Please design the section between two in-line air chambers of a gripper. It is the cylinder for the larger piston, and its end wall separates that piston from a second one behind. Take the centre of the front joint face as datum, z rearward.

- Front neighbour: spigot 50.92 mm in diameter, 13 mm long, with an O-ring; a 4 mm dowel at (30, −10) stands out 10 mm.
- Large piston: rim 49.6 mm, 10 mm thick, stroke 2.35 mm from the spigot's end. It enters with its seal on, in a groove 3.3 mm wide, centred 5.5 mm behind its front face.
- A 17.94 mm rod slides through the end wall in a bush 21.06 mm outside and 6 mm long, and needs a seal of 2.5 mm cord.
- Rear neighbour: 75 mm across, entry bore 33 mm, 6 mm deep to the second piston's stop; it locates on a 4 mm dowel at (−30, −10).
- Four M5 screws pass right through at (±22, ±22).
- Two M5 air fittings on the +y side.

Pressure reaches 7 bar on either side of the wall. Yearly need: 300.

Spigot, piston and stroke add up to a bore 25.35 mm deep. I turn the section from 6061, then hone, hard anodise and polish the 50 mm bore for the sliding seal. Its first 15.4 mm is 51 mm wide, to take the spigot and keep the front air duct out of the seal's way.

The end wall is 6.65 mm thick behind the bore. A rear spigot of 32.92 mm, 6 mm long, makes it 12.65 mm at the centre. That length holds the bush in a 21 mm seat, sunk 0.5 mm, with the rod seal behind. The same spigot carries the joint O-ring outside, centres the next section and is the second piston's front stop.

The screws fix the outside. At 31.1 mm from the axis, their 5.5 mm holes leave 2.9 mm to the entry, and a 75 mm body leaves 3.6 mm outside them. Two 21 mm flats carry the M5 ports.

The model, in build123d:

```python
"""Middle section."""

import math
from build123d import *

HOUSING_L = 36
BODY_D = 75
MIDDLE_L = 32
EDGE, LEAD = 0.3, 0.5  # broken edges, lead-in chamfers
TRAVEL = {"A": 5, "B": 4.5}  # of each jaw; crank levers link the pistons to the jaws
PIVOT_Z = {"A": 40, "B": 23}
PIN_PLAY = 0.04
IN_ARM = {"A": 15, "B": 16}
TIP_Z = 5  # where the levers bear in the jaws
TIP_PLAY = 0.1
OUT_ARM = {k: PIVOT_Z[k] - TIP_Z for k in "AB"}
RATIO = {k: OUT_ARM[k] / IN_ARM[k] for k in "AB"}
LOST = {k: (TIP_PLAY + PIN_PLAY) * (1 + RATIO[k]) for k in "AB"}  # what the play at a lever's two ends and its pin costs a jaw
STROKE = {k: math.ceil(20 * (TRAVEL[k] + LOST[k]) / RATIO[k]) / 20 for k in "AB"}  # 2.35 and 4.3
BORE = {"A": 50, "B": 32}
ROD = {"A": 32, "B": 18}
ENTRY_D = {"A": 51, "B": 33}  # each bore's wider entry takes the spigot, and lets the piston seal pass the front duct untouched
FREE = 0.4
SPIGOT_PLAY = 0.08  # the entry's anodising takes 0.025 of it
SPIGOT_L = {"A": 13, "B": 6}
PISTON_L = 10
CHAMBER = {k: SPIGOT_L[k] + PISTON_L + STROKE[k] for k in "AB"}  # depth of each bore
MIDDLE_END = MIDDLE_L + SPIGOT_L["B"]
BUSH_D = {"A": 35, "B": 21}  # of the seats
BUSH_L = {"A": 7, "B": 6}
BUSH_SINK = 0.5  # below a piston's stop
BUSH_B_Z = CHAMBER["A"] + BUSH_SINK  # in the middle section
SLIDING = (2.5, 2.2, 3.3)
STATIC = (2, 1.6, 2.7)
SEAL_LEAD = (0.5, 1.4)  # 20 degree lead-in, across and along
SPIGOT_SEAL_Z = 3.2
ROD_SEAL_Z = {"A": HOUSING_L + 2, "B": MIDDLE_L + 2.7}
PORT_THREAD, PORT_DEPTH, PORT_FACE, PORT_ANGLE = 5, 5.5, 36, 20
DUCT_D, DUCT_Z = 2, 1.2  # from each end of the chamber
PORTS = {k: [(90 - PORT_ANGLE, SPIGOT_L[k] + DUCT_Z), (90 + PORT_ANGLE, CHAMBER[k] - DUCT_Z)] for k in "AB"}
ENTRY_L = {k: SPIGOT_L[k] + 2 * DUCT_Z for k in "AB"}
PITCH = {4: 0.7, 5: 0.8, 6: 1}
CLEARANCE = {4: 4.5, 5: 5.5, 6: 6.6}
SCREW = 5
BODY_SQUARE = 44
DOWEL_L = 16
DOWEL_TIGHT = 3.98
DOWEL_SLIP = 4.02
DOWEL_OUT = 10  # how far a dowel stands out of the piece that holds it
TIGHT_DEPTH, SLIP_DEPTH = DOWEL_L - DOWEL_OUT + 1, DOWEL_OUT + 1
HOUSING_DOWEL = (30, -10)
MIDDLE_DOWEL = (-30, -10)
POINT = 140  # the drills' point angle
UP = (Align.CENTER, Align.CENTER, Align.MIN)


def square(side):
    return [(x * side / 2, y * side / 2) for x, y in ((1, 1), (-1, 1), (-1, -1), (1, -1))]


def drilled(thread, depth):
    """How deep the tap drill goes for a blind thread."""
    return depth + 3 * PITCH[thread]


def chamfered(corners):
    """A half section's points. A corner is (r, z), (r, z, chamfer) or (r, z, (across, along))."""
    points = []
    for i, (r, z, *size) in enumerate(corners):
        if not size:
            points.append((r, z))
            continue
        across, along = size[0] if isinstance(size[0], tuple) else (size[0], size[0])
        for r1, z1, *_ in (corners[i - 1], corners[(i + 1) % len(corners)]):
            points.append((r + math.copysign(across, r1 - r), z) if abs(z1 - z) < 1e-6 else (r, z + math.copysign(along, z1 - z)))
    return points


def half_section(corners):
    with BuildSketch(Plane.XZ) as sketch:
        with BuildLine():
            Polyline(chamfered(corners), close=True)
        make_face()
    return sketch.sketch


def ring_groove(d0, d1, z, width):
    """The half section of a groove between two diameters, centred on z."""
    return half_section([(d0 / 2, z - width / 2), (d1 / 2, z - width / 2), (d1 / 2, z + width / 2), (d0 / 2, z + width / 2)])


def piston_groove(bore, z, ring):
    return ring_groove(bore - 2 * ring[1], bore, z, ring[2])


def rod_groove(rod, z, ring):
    return ring_groove(rod, rod + 2 * ring[1], z, ring[2])


def blind_hole(d, depth, mouth=EDGE):
    """A drilled hole from z = 0 down, with its countersink and the drill's point."""
    tip = d / 2 / math.tan(math.radians(POINT / 2))
    with BuildPart() as hole:
        revolve(half_section([(0, 0), (d / 2 + mouth, 0), (d / 2, -mouth), (d / 2, -depth), (0, -depth - tip)]), Axis.Z)
    return hole.part


def tapped_hole(thread, depth, mouth=EDGE, free=0):
    """A blind thread from z = 0 down, after a free length at clearance size."""
    r, core, end = thread / 2, (thread - PITCH[thread]) / 2, drilled(thread, depth)
    slope = 1 / math.tan(math.radians(POINT / 2))
    wide = CLEARANCE[thread] / 2 if free else r
    entry = [(wide, -free), (r, -free - (wide - r) * slope)] if free else []
    with BuildPart() as hole:
        revolve(half_section([(0, 0), (wide + mouth, 0), (wide, -mouth), *entry, (r, -depth), (core, -depth), (core, -end), (0, -end - core * slope)]), Axis.Z)
    return hole.part


def front(z=0):
    """A face that looks toward the jaws."""
    return lambda x, y: Location((x, y, z), (180, 0, 0))


def back(z):
    """A face that looks toward the wrist."""
    return lambda x, y: Location((x, y, z))


def air_port(pair):
    """The flat along the whole section, M5 thread and duct, from z = 0 on the flat down into the bore."""
    with BuildPart() as port:
        Box(BODY_D, BODY_D, BODY_D / 2 - PORT_FACE, align=UP)
        add(tapped_hole(PORT_THREAD, PORT_DEPTH))
        Cylinder(DUCT_D / 2, PORT_FACE - BORE[pair] / 2 + DUCT_D / 2, rotation=(180, 0, 0), align=UP)
    return port.part


def port_places(pair):
    return [Rot(0, 0, angle) * Location((PORT_FACE, 0, z), (0, 90, 0)) for angle, z in PORTS[pair]]


SPIGOT_R = {k: (ENTRY_D[k] - SPIGOT_PLAY) / 2 for k in "AB"}
SEAT_R = {k: BUSH_D[k] / 2 for k in "AB"}
FREE_R = {k: (ROD[k] + FREE) / 2 for k in "AB"}
BARREL = {k: [(BORE[k] / 2, CHAMBER[k]), (BORE[k] / 2, ENTRY_L[k] + SEAL_LEAD[1]), (ENTRY_D[k] / 2, ENTRY_L[k]), (ENTRY_D[k] / 2, 0, SEAL_LEAD)] for k in "AB"}
MIDDLE_OUT = [(BODY_D / 2, 0, EDGE), (BODY_D / 2, MIDDLE_L, EDGE), (SPIGOT_R["B"], MIDDLE_L), (SPIGOT_R["B"], MIDDLE_END, LEAD)]
MIDDLE_IN = [(FREE_R["B"], MIDDLE_END, EDGE), (FREE_R["B"], BUSH_B_Z + BUSH_L["B"]), (SEAT_R["B"], BUSH_B_Z + BUSH_L["B"]), (SEAT_R["B"], CHAMBER["A"], LEAD), *BARREL["A"]]

with BuildPart() as middle:
    revolve(half_section(MIDDLE_OUT + MIDDLE_IN), Axis.Z)
    revolve(piston_groove(ENTRY_D["B"], MIDDLE_L + SPIGOT_SEAL_Z, STATIC), Axis.Z, mode=Mode.SUBTRACT)
    revolve(rod_groove(ROD["B"], ROD_SEAL_Z["B"], SLIDING), Axis.Z, mode=Mode.SUBTRACT)
    with Locations([front()(*at) for at in square(BODY_SQUARE)]):
        CounterSinkHole(CLEARANCE[SCREW] / 2, CLEARANCE[SCREW] / 2 + EDGE, counter_sink_angle=90)
    with Locations(front()(*HOUSING_DOWEL)):
        add(blind_hole(DOWEL_SLIP, SLIP_DEPTH), mode=Mode.SUBTRACT)
    with Locations(back(MIDDLE_L)(*MIDDLE_DOWEL)):
        add(blind_hole(DOWEL_TIGHT, TIGHT_DEPTH), mode=Mode.SUBTRACT)
    with Locations(port_places("A")):
        add(air_port("A"), mode=Mode.SUBTRACT)

result = middle.part
```
